A gear room in the side of a robot's wrist needs a lid that holds its oil. The room's flat rim follows two circles and their tangents: radius 86 mm about the bending axis, and 63 mm about a second axis 250 mm behind it. The room itself has radii of 66 and 46 mm. A sealing cord lies in the rim at radii of 69 and 49 mm, and outside it, at 77 and 55 mm, are 18 M6 threads: six pairs in steps of 50 mm along the sides, four round the large end and two round the small one. Gears stand up to 12 mm above the rim, the largest with a tip radius of 62 mm, and hubs and shaft ends up to 16 mm. Oil must be filled, vented and drained from outside with the wrist rolled either way. The wrist works close to workpieces and spatter. Quantity: 1,000 a year.

At 1,000 a year a permanent mould pays for itself, and it gives a smoother skin and thinner walls than sand. The lid is gravity die cast in A356, then faced, drilled and painted.

It is hollow to 18 mm, 2 mm clear of the shaft ends. The room's walls lean in by 2 mm over that depth as draft, which still leaves over 2 mm round the largest gear. The top is 6 mm thick, for 24 mm in all. The outside draws in by 17 mm toward the top, so that the wrist brushes past workpieces instead of catching on them.

Eighteen screws about 50 mm apart keep the cord pressed evenly. Their heads sit in scallops cast into the edge with draft, and only a small 11 mm spot is machined for each. Inside, two bosses carry M10 × 1 threads for taper plugs, one on each side of the centre line. With the wrist at zero roll or turned over by half a turn, one lies lower to drain and the other vents.

The part in FreeCAD (millimetres):

```python
"""Long wrist cover."""

import math
import FreeCAD as App
import Part
from FreeCAD import Vector

Z = Vector(0, 0, 1)


def polar(r, angle):
    return r * math.cos(math.radians(angle)), r * math.sin(math.radians(angle))


CLEARANCE = {3: 3.4, 5: 5.5, 6: 6.6, 8: 9, 10: 11, 12: 13.5, 16: 17.5, 24: 26}
EDGE = 0.5  # chamfer of the castings' faced rims
COVER_DEPTH = 18
COVER_HEIGHT = 24
CHEEK_PINION_R, IDLER_R, CHEEK_WHEEL_R = 2 * 34 / 2, 2 * 39 / 2, 2 * 60 / 2  # module * teeth / 2
IDLER_X = -CHEEK_WHEEL_R - 3 * IDLER_R
BEND_APEX = IDLER_X - IDLER_R - CHEEK_PINION_R
CHEEK_R, POCKET_R, COVER_SCREW_R = (86, 63), (66, 46), (77, 55)  # about the bending axis, and about the second axis behind it
COVER_CROWN, COVER_SCREW_SEAT = [(0, 0), (9, 1.5), (18, 7), (COVER_HEIGHT, 17)], 7  # height, and how far the edge has drawn in
SCALLOP_D, SCALLOP_OFFSET, SCALLOP_FLOOR, COVER_SPOT_D = 22, 4.5, 8.5, 11
COVER_PORTS, COVER_PORT_D, COVER_PORT_DEPTH, COVER_BOSS_R = [(-48, y) for y in (-52, 52)], 10, 10, 10


def cover_screws(apex):
    """x and y of a cheek cover's screws: round both ends and along both sides."""
    big, small = COVER_SCREW_R
    rows = round(-apex / 50)
    along = [(apex * k / rows, side * (big + (small - big) * k / rows)) for k in range(rows + 1) for side in (1, -1)]
    return along + [polar(big, a) for a in (-54, -18, 18, 54)] + [(apex + x, y) for x, y in (polar(small, a) for a in (150, 210))]


def pear(r0, r1, x1, z):
    """Two circles, at the origin and at x1 behind it, and the tangents between them."""
    angle = math.degrees(math.acos((r0 - r1) / -x1)) if x1 > 0 else 180 - math.degrees(math.acos((r0 - r1) / x1))
    (xa, ya), (xb, yb) = polar(r0, 180 - angle), polar(r1, 180 - angle)
    a0, a1 = Vector(xa, -ya, z), Vector(xa, ya, z)
    b0, b1 = Vector(x1 + xb, yb, z), Vector(x1 + xb, -yb, z)
    return Part.Wire([
        Part.Arc(a0, Vector(r0, 0, z), a1).toShape(),
        Part.LineSegment(a1, b0).toShape(),
        Part.Arc(b0, Vector(x1 - r1, 0, z), b1).toShape(),
        Part.LineSegment(b1, a0).toShape(),
    ])


def drill(points, d, bottom):
    """Cutters for like holes, from 1 above the cover down to a height. Threads are plain, at the major diameter."""
    return [Part.makeCylinder(d / 2, COVER_HEIGHT + 1 - bottom, Vector(x, y, bottom)) for x, y in points]


def cover_scallops(apex):
    """They sink the screws' heads in a cover's edge, and are cast with draft."""
    scallop = Part.makeCone(SCALLOP_D / 2, SCALLOP_D / 2 + 0.7, COVER_HEIGHT + 1 - SCALLOP_FLOOR, Vector(SCALLOP_OFFSET, 0, SCALLOP_FLOOR))
    scallop = scallop.makeFillet(2, [e for e in scallop.Edges if e.BoundBox.ZMax < SCALLOP_FLOOR + 1])
    scallops = []
    for x, y in cover_screws(apex):
        angle = math.degrees(math.atan2(y, x - min(max(x, apex), 0)))
        scallops.append(scallop.transformed(App.Placement(Vector(x, y, 0), App.Rotation(Z, angle)).toMatrix()))
    return scallops


def cover_body(apex):
    return Part.makeLoft([pear(CHEEK_R[0] - inset, CHEEK_R[1] - inset, apex, z) for z, inset in COVER_CROWN], True, False)


def cover_room(apex):
    room = Part.makeLoft([pear(POCKET_R[0] - inset, POCKET_R[1] - inset, apex, z) for z, inset in ((-COVER_DEPTH, -2), (COVER_DEPTH, 2))], True, True)
    bosses = [Part.makeCone(COVER_BOSS_R, COVER_BOSS_R + 3, COVER_PORT_DEPTH, Vector(x, y, COVER_HEIGHT - COVER_PORT_DEPTH)) for x, y in COVER_PORTS]
    return room.cut(bosses)


apex = BEND_APEX

cover = cover_body(apex)
rim = Part.makeLoft([pear(CHEEK_R[0] + z - EDGE, CHEEK_R[1] + z - EDGE, apex, z) for z in (-1, COVER_HEIGHT + 1)], True, True)
cover = cover.common(rim)  # the rim's chamfer
cover = cover.cut([cover_room(apex)] + cover_scallops(apex))

# The seats of the screws' heads, and the screws' holes
cover = cover.cut(drill(cover_screws(apex), COVER_SPOT_D, COVER_SCREW_SEAT))
cover = cover.cut(drill(cover_screws(apex), CLEARANCE[6], -1))
cover = cover.cut(drill(COVER_PORTS, COVER_PORT_D, COVER_HEIGHT - COVER_PORT_DEPTH - 1))

result = cover.removeSplitter()
Part.show(result)
```
